Bolts that clamp a car's final drive gear must never turn loose, and this part secures them in neighbouring pairs: four to a unit, 400,000 a year, in gearbox oil at -30 to 120 °C. The two M10 bolts stand 26 mm either side of the datum and press it onto machined seats, 22 mm across, with 40 to 48 kN each; their heads are 17 mm across flats, 19 mm over the trimmed corners and 6.5 mm high, bear on a 16.8 mm circle, and may stop at any angle. The line through the bolts passes 62.8 mm from the unit's axis, with a round wall of 56 mm radius on the inner side and a gear rim of 80 mm radius on the outer side, which stands 1.5 mm higher than the seats.

One plate under both heads cannot turn, because two bolts pass through it. It then only has to stop the hexagons, which it does with two tabs at each bolt, folded up after tightening against whatever the head presents. One is drawn against a flat and one against a corner.

The tab on the rim's side cannot start flat: it would reach 83 mm from the unit's axis, lie on the 80 mm rim and hold the plate off its seats. The press must therefore bend it up by 35° beforehand, which clears the rim and still leaves a socket the upper 4 mm or so of the head. The rest of its fold follows after tightening.

The tabs are 6 mm wide, with a 0.8 mm inside bend radius. Their bends begin 8.7 mm from the bolt's centre, just outside the 8.4 mm radius that the head presses.

The plate must fold and yet bear the preload, so it is stamped from 1 mm S355 strip. Between the head's 16.8 mm face and the 10.6 mm hole there are 133 mm², so 40 kN gives 300 MPa. At 48 kN it is 360 MPa, just over the 355 MPa yield; the loss of preload is to be tested.

CAD program (FreeCAD, mm):

```python
"""Lock plate."""

import FreeCAD as App
import Part
from FreeCAD import Vector
from math import asin, atan, cos, degrees, hypot, pi, radians, sin

BOLTS = 8
BOLT_CIRCLE = 136
HEAD_AF = 17
HEAD_D = 19
PLATE_T, PLATE_HOLE, PLATE_END_R, PLATE_BACK, WAIST_Y, WAIST_L = 1, 10.6, 9, 9.5, 2.5, 16
CARRIER_W, NICK = 11, 0.5  # the plate is cut from its strip between two nicks in the waist
TAB_W, TAB_L, TAB_R = 6, 4.7, 0.8
BOLT_AT = [(BOLT_CIRCLE / 2 * cos(a), BOLT_CIRCLE / 2 * sin(a)) for a in (2 * pi * (k + 0.5) / BOLTS for k in range(BOLTS))]
PLATE_X = BOLT_AT[0][1]
TAB_AT = HEAD_D / 2 - TAB_R  # the tabs' bends begin outside the bolt's bearing face
END_FOLD = 90 + degrees(atan(TAB_R / TAB_L) + asin((TAB_AT - HEAD_AF / 2) / hypot(TAB_R, TAB_L)))  # until the tip meets the flat


def plate_corners(tab=0):
    """Half of a lock plate's outline, as (x, y) or (x, y, radius), with flat tabs so long; its holes lie on the x axis."""
    x, w, relief, tip = PLATE_X, TAB_W / 2, TAB_AT - 0.7, TAB_AT + tab
    return [(x - w - 3.5, PLATE_BACK, 2), (x - w - 1.5, relief, 0.5), (x - w, relief, 0.5), (x - w, tip), (x + w, tip), (x + w, relief, 0.5),
            (x + w + 3.5, w + 3.5, 3), (x + relief, w, 0.5), (x + tip, w), (x + tip, -w), (x + relief, -w, 0.5), (x + 3.5, -PLATE_END_R - 2, 7),
            (WAIST_L / 2, NICK - WAIST_Y, 2), (CARRIER_W / 2 + NICK, NICK - WAIST_Y, 0.5), (CARRIER_W / 2, -WAIST_Y)]


def bend_point(radius, angle):
    """The point of a tab's bend at this radius, after so many degrees."""
    a = radians(angle)
    return TAB_AT + radius * sin(a), PLATE_T + TAB_R - radius * cos(a)


end_fold = END_FOLD
back_fold = 90

half = plate_corners()
outline = [(0, PLATE_BACK), *[p[:2] for p in half], (0, -WAIST_Y), (0, PLATE_BACK)]
plate = Part.Face(Part.makePolygon([Vector(x, y, 0) for x, y in outline])).extrude(Vector(0, 0, PLATE_T))
for x, y, radius in (p for p in half if len(p) == 3):
    corner = Vector(x, y, PLATE_T / 2)
    edge = min(plate.Edges, key=lambda e: e.CenterOfMass.distanceToPoint(corner))
    plate = plate.makeFillet(radius, [edge])
plate = plate.cut(Part.makeCylinder(PLATE_HOLE / 2, PLATE_T, Vector(PLATE_X, 0, 0)))

# At each bolt one tab is folded against a flat and one against a corner
for turn, fold in ((0, end_fold), (90, back_fold)):
    outer, inner = (
        [Vector(x, -TAB_W / 2, z) for x, z in (bend_point(radius, a) for a in (0, fold / 2, fold))]
        for radius in (TAB_R + PLATE_T, TAB_R)
    )
    straight = Vector(cos(radians(fold)), 0, sin(radians(fold))) * TAB_L
    profile = Part.Wire([
        Part.Arc(*outer).toShape(),
        *Part.makePolygon([outer[2], outer[2] + straight, inner[2] + straight, inner[2]]).Edges,
        Part.Arc(*reversed(inner)).toShape(),
        Part.makeLine(inner[0], outer[0]),
    ])
    tab = Part.Face(profile).extrude(Vector(0, TAB_W, 0))
    tab.rotate(Vector(0, 0, 0), Vector(0, 0, 1), turn)
    tab.translate(Vector(PLATE_X, 0, 0))
    plate = plate.fuse(tab)

result = plate.fuse(plate.mirror(Vector(0, 0, 0), Vector(1, 0, 0))).removeSplitter()
Part.show(result)
```
